Three of these carry the phase currents of a servo motor, each from a plug contact to a circuit board inside: 4.8 A continuously, 14.4 A in peaks.

Put the origin where the contact's axis meets the frame's outer face. The plug needs a straight, round 1.2 mm contact whose tip is 8.4 mm above the face. Between 2.5 mm above and 4.3 mm below the face, the pin is moulded into a plastic socket and must not pull out or turn when the plug is worked.

The board stands at right angles to the face. Its rear surface lies 2.15 mm behind the contact's axis, and its solder slot, 3 mm long, is centred 9.75 mm below the face and 0.78 mm to one side. The finished socket is lowered straight in, so the pin has to slide down behind the board without touching it. We use 150,000 a year.

Since the contact must be 1.2 mm round, the whole pin can be one piece of 1.2 mm brass wire, bent, pointed and gilt. At 4.8 A it carries 4.2 A/mm².

A 3 mm crank does two jobs. It lies within the moulded part of the socket, where it stops the pin from pulling out or turning. It also sets the tail back behind the board. Turned 15° about the contact's axis, the tail lies 2.90 mm back and 0.78 to the side, in line with the solder slot. Less half the wire, that leaves 2.90 - 0.60 - 2.15 = 0.15 mm to the board, which is little but enough for solder to bridge.

The crank slopes at 60° to the pin, with bends of 1.8 mm radius, so it takes up only 1.7 mm of height between its corners. The tail ends 11.95 mm below the face, past the slot's far end. Both ends have a 0.3 mm chamfer.

The model, in FreeCAD:

```python
"""Long pin."""

import FreeCAD as App
import Part
from FreeCAD import Vector
from math import cos, radians, sin, tan

FRAME_W = 79.5
PIN_D = 1.2
PIN_TOP = 8.4
PIN_CRANK = 3
PIN_SLOPE = 60
PIN_BEND = 1.8
PIN_FOOT = 27.8
PIN_RISE = PIN_CRANK / tan(radians(PIN_SLOPE)) / 2


def make_long_pin():
    """A phase pin. Its crank locks it in the moulding, and sets its tail back to pass behind the connection board"""
    slope = radians(PIN_SLOPE)
    bottom = PIN_FOOT - FRAME_W / 2

    # The upper bend, about a centre at y = PIN_BEND
    bend_z = PIN_RISE + PIN_BEND * tan(slope / 2)
    upper = [Vector(0, PIN_BEND * (1 - cos(a)), bend_z - PIN_BEND * sin(a)) for a in (0, slope / 2, slope)]
    # The lower bend is the upper one turned half a turn about the middle of the crank
    lower = [Vector(0, PIN_CRANK - p.y, -p.z) for p in reversed(upper)]

    path = Part.Wire([
        Part.LineSegment(Vector(0, 0, PIN_TOP), upper[0]).toShape(),
        Part.Arc(*upper).toShape(),
        Part.LineSegment(upper[2], lower[0]).toShape(),
        Part.Arc(*lower).toShape(),
        Part.LineSegment(lower[2], Vector(0, PIN_CRANK, bottom)).toShape(),
    ])
    profile = Part.Wire([Part.Circle(Vector(0, 0, PIN_TOP), Vector(0, 0, 1), PIN_D / 2).toShape()])
    pin = path.makePipeShell([profile], True, False)

    ends = [e for e in pin.Edges if any(abs(e.CenterOfMass.z - z) < 1e-3 for z in (PIN_TOP, bottom))]
    return pin.makeChamfer(0.3, ends)


result = make_long_pin()
Part.show(result)
```
